Design the hood over a camera on a robot's wrist, 1,000 a year, for splashes, dust and the push of a guiding hand. Take z from the tray's rim, y along the view from the two fixing screws, x from the middle: a silicone gasket 1.5 mm thick lies on the rim, 60.6 x 100.6 mm outside and centred at y -8; the screws (M3) enter ears whose outer faces stand at x ±28.5, z 11; the camera reaches z 28 and its lens y 40, with its axis at z 15. The hood must hold a round window 26 mm across and 1 mm thick before the lens, three M7 push buttons at z 11 (y -36 and -20 on one flank, -36 on the other) and a 10 mm stick-on vent at the back, where a turning arm housing passes at y -63.

A thin shell with openings on four sides suits moulding, with a slide for each side. PC-ABS takes knocks and moulds cleanly at a 2 mm wall.

The hood is 64 x 104 mm at its open edge and 35 mm high. It reaches 2 mm below the tray's rim, so its inner wall presses on the gasket's edge all round. The roof clears the camera by 3 mm, and the back clears the passing housing by 3 mm.

All walls lean 2° for release. Most edges are rounded to 14 mm, which is kind to a hand. The front edges have only 4 mm, because the window reaches within 5 mm of the roof and needs a flat face.

Inside, two pads bring the wall to within 0.1 mm of the metal ears, so tightening the screws does not bend the flanks. Window and vent sit in shallow recesses for gluing. Every opening tapers slightly along its slide.

The part in CadQuery (millimetres):

```python
"""Camera cover. Here the tray's rim lies at z 62 and the two fixing screws at y 48; x is from the middle."""

import math
import cadquery as cq


class CAMERA:
    y = 40
    length = 104
    width = 64
    skirt = 60
    roof = 95
    wall = 2
    draft = 2
    round = 14
    nose = 4
    axis = 77
    window = 26
    screw_y = 48
    screw_z = 73
    buttons = (12, 28)
    button_z = 73
    button = 7
    vent = 10
    vent_t = 0.6


class CARRIER:
    ear_x = 28.5


def tan(angle):
    return math.tan(math.radians(angle))


def cover_form(wall):
    """The camera's hood as a full body; with a wall, the room inside it, less the pads for its screws."""
    c = CAMERA
    nose = c.y + c.length / 2 - 6
    form = (
        cq.Workplane("XY", origin=(0, c.y, c.skirt))
        .rect(c.width - 2 * wall, c.length - 2 * wall)
        .extrude(c.roof - wall - c.skirt, taper=c.draft)
        .edges().filter(lambda e: e.Center().z > c.skirt + 1 and e.Center().y < nose).fillet(c.round - wall)
        .edges().filter(lambda e: e.Center().z > c.skirt + 1 and e.Center().y > nose).fillet(c.nose - wall)
    )
    if wall:
        height = c.roof - c.screw_z + 4
        spread = 2 * height * tan(0.6)
        for side in (-1, 1):
            pad = (
                cq.Workplane("XY", origin=(side * (CARRIER.ear_x + 3.1), c.screw_y, c.screw_z - 4))
                .rect(6, 8)
                .workplane(offset=height)
                .rect(6 + spread, 8 + spread)
                .loft()
            )
            form = form.cut(pad)
    return form


BUTTON_LEAN = (CAMERA.button_z - CAMERA.skirt) * tan(CAMERA.draft)


def camera_buttons():
    c = CAMERA
    return [cq.Location((side * (c.width / 2 - BUTTON_LEAN), y, c.button_z), (0, side * (90 - c.draft), 0))
            for side, y in zip((1, 1, -1), 2 * c.buttons)]


VENT_AT = (cq.Location((0, CAMERA.y - CAMERA.length / 2 + BUTTON_LEAN, CAMERA.button_z), (90 - CAMERA.draft, 0, 0))
           * cq.Location((0, 0, -CAMERA.vent_t)))
WINDOW_AT = cq.Location((0, CAMERA.y + CAMERA.length / 2 - 1.45, CAMERA.axis), (CAMERA.draft - 90, 0, 0))
COVER_SCREWS_AT = [cq.Location((side * (CAMERA.width / 2 - 1.5), CAMERA.screw_y, CAMERA.screw_z), (0, 90 * side, 0))
                   for side in (1, -1)]


def cover_openings():
    """What each opening of the hood takes away."""
    c, found = CAMERA, []
    for places, r, seat_r in ((camera_buttons(), c.button / 2 + 0.1, c.button / 2 + 0.15), (COVER_SCREWS_AT, 1.8, 3.3),
                              ([WINDOW_AT], c.window / 2 - 1.5, c.window / 2 + 0.1), ([VENT_AT], c.vent / 4, c.vent / 2 + 0.1)):
        opening = (
            cq.Workplane("XZ")
            .polyline([(0, -3), (r - 0.05, -3), (r, 0), (seat_r, 0), (seat_r + 0.1, 3), (0, 3)])
            .close()
            .revolve(360, (0, 0, 0), (0, 1, 0))
        )
        found += [opening.val().moved(place) for place in places]
    return found


cover = cover_form(0).cut(cover_form(CAMERA.wall))
for opening in cover_openings():
    cover = cover.cut(cq.Workplane(obj=opening))

result = cover
```
